A folding hand crank racks a mine breaker in and out through a small window in the shut main door. It has three links, and this is the one that enters the racking screw.

The screw's hexagon socket is 10.1 mm across flats and 10 mm deep. The door's outer face is 94 mm in front of the socket's floor. The crank's arm, 70 mm between joints, sweeps below the window's edge, so it must turn outside the door with room for knuckles.

The arm is 4 mm thick and 10.8 mm wide with round ends, and is hinged on a 4 mm pin. It must fold in line with the shank, and stop square to it on either side. Folded straight, the crank is stowed in a tube of 12.6 mm bore.

A hand may push sideways with 150 N, about 50 mm in front of the arm. The air is damp. One per cabinet, 300 a year.

Bending, not twist, governs this rod. From the hand to the socket's mouth is 50 + 126 = 176 mm, so the 10 mm hexagon sees 150 × 176 / 104 = 254 MPa there. The fork's cheeks, 3.9 mm thick at most, also have to take the arm's twist. Mild steel yields at 235 MPa, so I use 42CrMo4.

The shank is 12 mm bar, which slides in the tube with 0.3 mm a side. A hexagon 10 mm across flats is 11.5 mm over its corners, so it can be milled straight from that bar. It is 12 mm long and fills the socket's depth.

The pin's hole is 136 mm from the tip. The arm then turns with its near edge almost 37 mm off the door.

The fork's slot is 4.2 mm wide and open on both sides, so the arm folds either way. Its floor is 5.5 mm from the pin's axis, just beyond the arm's half width, and stops the arm when it is square. The hole is 3.98 mm, tight on the pin. Zinc keeps off rust.

CAD program (OpenSCAD, mm):

```openscad
// Crank shank.

$fn = 96;

// the folding crank, from under its knob
crank_d = 12;
crank_joints = [70, 140];
crank_l = 276;
crank_tongue = [11, 4];
crank_hex = 12;

length = crank_l - crank_joints[1];
eps = 0.01;

// A round step on the piece's own z axis.
module barrel(d, start, end) {
    translate([0, 0, start])
        cylinder(d = d, h = end - start);
}

module hexagon(flats, start, end) {
    translate([0, 0, start])
        cylinder(r = flats / 2 / cos(30), h = end - start, $fn = 6);
}

// A rod about its hinge pin. The slot's floor stops the crank's arm at a right angle.
module crank_fork(length) {
    slot = crank_tongue[1] + 0.2;

    difference() {
        barrel(crank_d, -5, length);
        translate([-slot / 2, -crank_d, -5 - eps])
            cube([slot, 2 * crank_d, 5 + eps + crank_tongue[0] / 2]);
        rotate([0, 90, 0])
            cylinder(d = 3.98, h = 2 * crank_d, center = true);
    }
}

union() {
    crank_fork(length - crank_hex);
    hexagon(10, length - crank_hex - eps, length);
}
```
